This piece closes the left end of a rail-mounted surge protector's base and houses half of its first pole. Positions are given in front of the rail's face and above (+) or below (−) its centre line.

- Half-pole width: 8.9 mm; the next housing section meets it there.
- Rail: 35 mm high, lips 1 or 1.5 mm thick.
- Plug-in cartridge: bay from +21.2 to −23.2 mm, floor at 13 mm.
- Terminals: screw axes at ±35.25 mm on the joint plane, heads 8 mm across, to be kept in; the lower one stays unused.
- Four 3 mm tubular rivets at (26.3, +26.2), (3.3, +28.7), (26.3, −26.3) and (7, −35.5). Their ends, up to 5 mm across and 0.6 mm thick, may not stand proud.
- Signal header, 12.8 x 7.2 mm, centred on the joint plane at 2.4 mm, opening upwards.
- Also centred on the joint plane: the line strap, 8 x 1.2 mm; the upper terminal's clamp cage, 11.6 mm wide, with its shutter, 14 mm wide; the signal lever's 2 mm axle at (7.7, +31).
- Signal board, 1.6 mm thick, its front 1.2 mm behind the rail's face; it runs on into the next section.
- Earth bar, 1.2 mm thick, its middle at 2.75 mm, from −9 to −21.4 mm; it comes from the next section and ends 4 mm inside this piece.
- Blanking plug in the lower terminal, 10 mm wide, centred on the joint plane.
- Rail latch: its catch lies across the back from −14.7 to −21 mm and slides 3 mm down. Its stem and spring sit in the third pole, so their places here stay empty.
- The seam must insulate 230 V parts against 6 kV impulses.
- Indoors, −25 to +70 °C; 60,000 a year.

An end piece has one plain side and one working side, so I put every room on the joint face and leave a 1.3 mm wall outside. The tool then opens along the rail, and the terminal holes, cut in half by the joint, need no cores of their own. Glass-filled, flame-retardant PA6 is stiff enough for the rail hook and insulates.

The rivet ends sit in seats 5.4 mm across and 0.7 mm deep, which keeps a 0.6 mm rolled end 0.1 mm below the surface.

A flat seam would give a short path from live metal to the rivets. Three rivets therefore pass through spigots 4.8 mm across that enter the next section by 4.5 mm. Thin walls beside the conductors lap the seam by the same length, and one by 6.3 mm.

The top is cut away for half the signal header, with 0.15 mm of play. The wells are 6.6 mm across, so an 8 mm screw head stays behind them.

The part in build123d (millimetres):

```python
"""Left shell.

x counts from the plain side to the joint at 8.9, y from the rail's face (negative in front of it), z up from the rail's centre line.
Outlines are (y, z) unless a plane is named.
"""

from functools import cache
from math import radians, tan
from build123d import *

PITCH = 17.8
DRAFT = 0.6
HALF = PITCH / 2
TOP, BACK, FACE, RECESS, RIDGE, RIDGE_Y = 42.5, 5.5, -44, -42, 44.5, -6.2
RAIL, LIP, DEEP_LIP = 35.4 / 2, 1.2, 1.6  # recess and hook slot for TH35 rails 1 and 1.5 thick, IEC 60715
FLOOR, BAY_TOP, BAY_BOTTOM, MOUTH, PLAY = -13, 21.2, -23.2, 29.3, 0.2  # the cartridges' bay
WALL, RAIL_WALL = 1.2, -2
INNER = FLOOR + WALL
GROOVE_W, GROOVE_Y, GROOVE_Z, GROOVE_MOUTH = 1.2, -9.5, 15.6, 1.9  # takes the cheeks of the hoods
RIVETS = [(-26.3, 26.2), (-3.3, 28.7), (-26.3, -26.3), (-7, -35.5)]
SPARE_HOLES, SPARE_D, SPARE_DEPTH = [(-39.6, 35), (-5.6, -24)], 3, 2.3
RIVET_D = 3
SEAT_D = 5.4
SEAT_DEPTH = 0.7
SPIGOT_D, SPIGOT_L, SEAM_PLAY, BOSS_D = 4.8, 4.5, 0.15, 6.6
GUIDE_INSET = 3.6
SCREW_Z, ACCESS_D, WELL_D = 35.25, 7.5, 6.6
SCREW_L = 12.2
HEAD_D = 8
HEAD_H = 2.2
HEAD_Y = RECESS + 3.8  # the IEC 60529 finger enters the well by 2.2
STRAP_W = 8
STRAP_T = 1.2
STRAP_Z = 28.4
CAGE_T = 1.5
CAGE_W = 10.1
SHUTTER_L = 6
OPENING = 8.2
BRIDGE_Y, BRIDGE_W, BRIDGE_H = (-13.7, -12.4), 5.4, 1.2
TIP_Y = HEAD_Y + HEAD_H + SCREW_L
STRAP_Y, CAGE_Y, CAGE_DEPTH = TIP_Y + STRAP_T / 2, TIP_Y - PLAY - CAGE_T / 2, CAGE_T + PLAY + STRAP_T + OPENING
CHAMBER_Y, CHAMBER_Z = (HEAD_Y - PLAY, CAGE_Y + CAGE_DEPTH + CAGE_T / 2 + 0.1), (30.3, 40.2)
BLADE_X = (-3, 3)
LINE_Z = 6.5
EARTH_Z = -19.6
SOCKET_Y = -2.75
RISER_Y = -10.15
LEG_PATH = [(RISER_Y, STRAP_Z), (STRAP_Y, STRAP_Z), (STRAP_Y, 40.9)]
STRAP_PATH = [(SOCKET_Y, LINE_Z - 4.7), (SOCKET_Y, LINE_Z + 4.5), (RISER_Y, LINE_Z + 4.5), *LEG_PATH]
LAP_T, LINER_Y, LINER_Z, RAIL_LAP_Z, BROW = 0.9, -11, (9.2, 26.3), (-3, 17), (-35.4, 39.45)
BARRIER_Y, BARRIER_Z, BARRIER_LAP = (-9.35, -8.4), (13, 27.5), 6.3  # between line strap and signal switch
PIN_X = (4.8, 6.3)
CODE_Z = -9
LATCH_SPRING = (0.6, 4, 11.5, 16.5, 12.8)
LATCH_W = 8
LUG_Z = (-28.5, -26)
GUIDE_Z = (-28, -24)
BOARD_Y = 1.2
PIVOT = (-7.7, 31)
AXLE_D = 2
HEADER_W = 12.8
HEADER_H = 7.2
HEADER_Y = BOARD_Y - HEADER_H / 2
CUT = Mode.SUBTRACT
ON, UNDER = [(Align.CENTER, Align.CENTER, end) for end in (Align.MIN, Align.MAX)]


def rect(u0, u1, v0, v1):
    return [(u0, v0), (u1, v0), (u1, v1), (u0, v1)]


def about(middle, size):
    return middle - size / 2, middle + size / 2


def flip(outline, way=-1):
    return [(u, way * v) for u, v in outline]


def prism(outline, start, end, mode=Mode.ADD, taper=DRAFT, plane=Plane.YZ, play=0):
    """Extrudes an outline from start to end along the plane's normal; it narrows by the draft."""
    with BuildPart(mode=Mode.PRIVATE) as feature:
        with BuildSketch(plane.offset(start)):
            Polygon(*outline, align=None)
            if play:
                offset(amount=play, kind=Kind.INTERSECTION)
        way = plane.z_dir * (1 if end > start else -1)
        extrude(amount=abs(end - start), dir=way)
        if taper:
            walls = [f for f in feature.faces() if abs(f.normal_at().dot(way)) < 0.5]
            draft(walls, Plane(plane.offset(start).origin, z_dir=way), taper)
    return add(feature.part, mode=mode)


def rounds(places, d, start, end, mode=Mode.ADD, taper=DRAFT):
    """Drafted bosses or holes along x."""
    length = abs(end - start)
    with Locations(*[Plane((start, y, z), z_dir=(end - start, 0, 0)) for y, z in places]):
        Cone(d / 2, d / 2 - length * tan(radians(taper)), length, align=ON, mode=mode)


def half_pole(web):
    """The housing of half a pole: its web at x = 0, open at the terminals' middle."""
    outline = [(0, RAIL), (LIP - 0.1, RAIL), (DEEP_LIP, RAIL - 0.3), (DEEP_LIP + 0.1, 15.9), (3.5, 14.8), (BACK, 14.8),
               (BACK, 39.3), (RIDGE_Y, TOP), (RIDGE_Y, RIDGE), (-9.5, RIDGE), (-9.5, 43.5), (-8.8, 43.5), (-8.8, TOP),
               (-36.3, TOP), (-37, 41.5), (-39.5, 41.5), (-41, TOP), (-43.2, TOP), (FACE, 41.7),
               (FACE, MOUTH), (-30.6, 25.3), (-30.1, 22.8), (-27.6, BAY_TOP), (FLOOR, BAY_TOP),
               (FLOOR, BAY_BOTTOM), (-29.3, BAY_BOTTOM), (-29.6, -25.8), (-42, -MOUTH), (FACE, -MOUTH),
               (FACE, -41.7), (-43.2, -TOP), (BACK, -TOP), (BACK, -36), (LIP, -34.5),
               (LIP, GUIDE_Z[0]), (BACK, GUIDE_Z[0]), (BACK, GUIDE_Z[1]), (0.7, GUIDE_Z[1]), (0.7, -RAIL), (0, -RAIL)]
    (front, rear), (low, high) = CHAMBER_Y, CHAMBER_Z
    under, over = about(STRAP_Z, STRAP_T + 0.3)
    jaw, slot, ledges = TIP_Y + STRAP_T, CAGE_Y + CAGE_DEPTH + SHUTTER_L + 0.3, about(SCREW_Z, HEAD_D - 2)
    chamber = [(front, low), (front, ledges[0]), (RECESS + 1.3, ledges[0]), (RECESS + 1.3, ledges[1]), (front, ledges[1]), (front, BROW[1]),
               BROW, (BROW[0], high), (slot, high), (slot, 38.3), (rear, 38.3), (rear, under), (jaw - 0.1, under),
               (TIP_Y - PLAY, 29), (TIP_Y - PLAY, low)]
    terminal = [chamber, [(-32.5, 28.4), (-29.9, 28.4), (-29.9, 26.9), (-32.5, 27.5)]]
    signal_prop, earth_prop = ([(rear + WALL, 37.1), (rear + WALL, low), (BARRIER_Y[0], low), (BARRIER_Y[1], 29.4), (BARRIER_Y[1], end),
                                (BARRIER_Y[0], end), (BARRIER_Y[0], over), (INNER, over)] for end in (BARRIER_Z[0], 26))  # back the straps
    signal = [(INNER, -4), (RAIL_WALL, -4), (RAIL_WALL, 19.1), (4.3, 19.1), (4.3, 38.3), (RIDGE_Y, 41.2), (RIDGE_Y, 37.1), *signal_prop,
              (INNER, under), (LINER_Y, under - 0.7), (LINER_Y, LINER_Z[0]), (INNER, LINER_Z[0])]
    keeper = SOCKET_Y - STRAP_T / 2 - PLAY
    earth = [(INNER, -16.5), (keeper, -16.5), (keeper, -15.3), (INNER, -15.3), (INNER, -5.2), (RAIL_WALL, -5.2), (RAIL_WALL, -24.4),
             (-4.4, -24.4), (-4.4, -32.5), (-10, -32.5), (-10, -37.1), *flip(earth_prop)]
    seat, coil_room = LUG_Z[0] - LATCH_SPRING[-1], LATCH_SPRING[1] / 2 + PLAY
    latch = [(-3.3, -25.6), (0, -25.6), (0, -37.2), (4.5, -37.2), (4.5, seat), (-3.3, seat)]
    grip = STRAP_W / 2 + 0.15
    with BuildPart() as half:
        prism(outline, 0, HALF)
        for room in [*terminal, *map(flip, terminal), signal, earth, latch, rect(-22.8, FLOOR, BAY_TOP + WALL, under - WALL),
                     rect(-22.8, FLOOR, WALL - under, BAY_BOTTOM - WALL), rect(RIDGE_Y, -4.4, seat, -38.3), rect(2.7, 4.3, 16.3, 18),
                     rect(FACE + 1.4, front - WALL, -40.6, -30.6)]:
            prism(room, HALF, web, CUT)
        ribs = [(rect(BROW[0], rear + 0.5, *about(way * (SCREW_Z + dz), 1)), (CAGE_W + CAGE_T) / 2 + PLAY) for way in (1, -1) for dz in (-3, 2.5)]
        ribs += [(rect(-3.7, 0.5, *about(z, 1)), coil_room + 0.1) for z in (-33, -39.3)]
        ribs += [(rect(keeper - WALL, RAIL_WALL + 0.5, LINE_Z - 6, LINE_Z - 3.2), 0)]
        for rib, free in ribs:  # guide cages, shutters and the latch spring, and hold the strap's end
            prism(rib, 0.3, HALF - free)
        prism(rect(keeper, RAIL_WALL - 0.1, STRAP_PATH[0][1] - PLAY, LINE_Z), HALF, HALF - grip, CUT)
        prism(rect(FLOOR + 0.5, GROOVE_Y + 1.3, -GROOVE_Z - 1.2, GROOVE_Z + 1.2), 0.3, GROOVE_W + 1)
        prism(rect(-GROOVE_Z, GROOVE_Z, -GROOVE_W, GROOVE_W), FLOOR - 0.1, GROOVE_Y, CUT, plane=Plane.ZX)
        prism([(-GROOVE_MOUTH, FLOOR), (GROOVE_MOUTH, FLOOR), (0, FLOOR + 2.2)], *about(0, 2 * GROOVE_Z - 0.1), CUT, 0, Plane.XY)
        rounds([RIVETS[1]], BOSS_D, 0.3, HALF)
        prism(rect(-10, -5.6, over + 0.1, PIVOT[1] + 2.1), 0.3, 3.2)  # bearing of the signal lever
        rounds([PIVOT], AXLE_D + 0.25, 3.2, 1.3, CUT)
        for z, wide, deep in ((LINE_Z, 1.7, BLADE_X[1] + 0.3), (EARTH_Z, 1.7, BLADE_X[1] + 0.3), (0, 3.2, PIN_X[1] + 0.45), (CODE_Z, 2.7, 3.9)):
            prism(rect(FLOOR - 1, INNER + 0.5, *about(z, wide)), HALF, HALF - deep, CUT)  # blades, pin, key
        prism(rect(LIP - 0.1, 4.5, -TOP - 1, -RAIL - 1.5), HALF, HALF - LATCH_W / 2 - PLAY, CUT)  # latch guide
        prism(rect(-1, 2, -38, LUG_Z[1]), HALF, HALF - coil_room, CUT)
        back = jaw + OPENING
        mouth = [(0, jaw - 0.1), (2.7, jaw), (2.75, jaw + 0.7), (OPENING / 2, jaw + 2), (OPENING / 2, back), (0, back + 0.1)]
        funnel = [(-1, -29.6), (1.2, -29.3), (4.55, -25), (4.55, back + 0.45), (-1, back + 0.55)]
        dent = [(0, -12.3), (3, -12.2), (3, -10.3), (0, -10.2)]  # the rear entry is shut: combs go into the wire mouth
        for way, face in ((1, RECESS), (-1, FACE)):
            prism(flip(rect(rear - 0.5, INNER + 0.5, under + 0.03, over - 0.03), way), HALF, HALF - grip, CUT)  # strap slots
            prism(flip(rect(*about(STRAP_Y, STRAP_T + 0.3), 39, 41.05), way), HALF, HALF - grip, CUT)
            for hollow, deep, slope in ((mouth, 3, 0), (funnel, 0.35, 50), (dent, 1, 0)):
                prism([(HALF - x, y) for x, y in hollow], way * TOP, way * (TOP - deep), CUT, slope, Plane.XY)
            with Locations(Plane((HALF, face, way * SCREW_Z), z_dir=(0, -1, 0))):
                CounterSinkHole(WELL_D / 2, ACCESS_D / 2, HEAD_Y - face, 90)
        prism(rect(*BRIDGE_Y, TOP - PLAY, TOP + BRIDGE_H), HALF - BRIDGE_W / 2, HALF)
        prism([(-45, 28), (RECESS, 28), (RECESS, 40.3), (-40.4, 41.9), (-40.4, 43), (-45, 43)], HALF, HALF - 4.5, CUT)
        prism(rect(-10, -7.3, TOP - 0.2, RIDGE + 1), HALF, HALF - 4, CUT)  # notch in the ridge
    return half.part


@cache
def end_shell():
    with BuildPart() as shell:
        add(half_pole(1.3))
        prism([(RIDGE_Y, 41.5), (BACK, 38.5), (BACK, 42), (RIDGE_Y, TOP)], 0, 1.2, taper=0)
        prism(rect(LIP, BACK + 1, GUIDE_Z[0] - 1, GUIDE_Z[1] + 1), 0, GUIDE_INSET, CUT)
        prism(rect(-10, RIDGE_Y + 0.2, TOP, RIDGE + 1), 0, GUIDE_INSET, CUT, 0)
        rounds(SPARE_HOLES, SEAT_D, 0.9, SPARE_DEPTH + 0.9)
        rounds(SPARE_HOLES, SPARE_D, 0, SPARE_DEPTH, CUT)  # blind
        rounds(RIVETS + SPARE_HOLES, SEAT_D, 0, SEAT_DEPTH, CUT)
        prism(rect(*about(RIVETS[2][0], 4), -25, -23), 0, SEAT_DEPTH, CUT, 0)  # this seat opens into the bay
        prism(rect(-16.3, -10.3, 25, 38), 0, 0.2, CUT, 0)  # marking field
        prism([(-19.5, -27), (-12.8, -25.5), (-12.8, -37.5), (-14.8, -37.5)], 0, 0.2, CUT, 0)
        for y0, y1, z in ((-41, -27.6, -39.4), (-24.6, -21.6, -41.1), (-6, -4, -41.6)):  # catches for a terminal cover
            prism(rect(y0, y1, -TOP, z), 0, 0.6, CUT, 0)
    return shell.part


body = end_shell()
spigots = True
sockets = False
header = 1

# Spigots round the rivets and tongues in the walls cross each seam and lengthen the creepage
(low, high), (y, z), start, end = CHAMBER_Z, BROW, HEAD_Y - 2, TIP_Y - WALL
roof = [(start, z), (y, z), (y, high), (end, high), (end, high + LAP_T), (y - LAP_T, high + LAP_T), (y - LAP_T, z + LAP_T), (start, z + LAP_T)]
laps = [(lap, SPIGOT_L) for lap in (roof, rect(start, RIVETS[0][0] - 2, low - LAP_T, low), rect(LINER_Y - LAP_T, LINER_Y, *LINER_Z),
                                    rect(RAIL_WALL, RAIL_WALL + LAP_T, *RAIL_LAP_Z))] + [(rect(*BARRIER_Y, *BARRIER_Z), BARRIER_LAP)]
with BuildPart() as section:
    add(body)
    if spigots:
        rounds(RIVETS[:3], SPIGOT_D, HALF, HALF + SPIGOT_L)
        for lap, length in laps:
            prism(lap, HALF, HALF + length)
    if sockets:
        rounds(RIVETS[:3], SPIGOT_D + 2 * SEAM_PLAY, -HALF, SPIGOT_L + PLAY - HALF, CUT)
        for lap, length in laps:
            prism(lap, -HALF, length + PLAY - HALF, CUT, play=SEAM_PLAY)
    rounds(RIVETS, RIVET_D + 0.1, HALF + SPIGOT_L, -HALF, CUT, -DRAFT)
    if header:
        prism(rect(*about(HEADER_Y, HEADER_H + 0.3), 37, TOP + 1), header * HALF, header * (HALF - HEADER_W / 2 - 0.15), CUT)

result = section.part
```
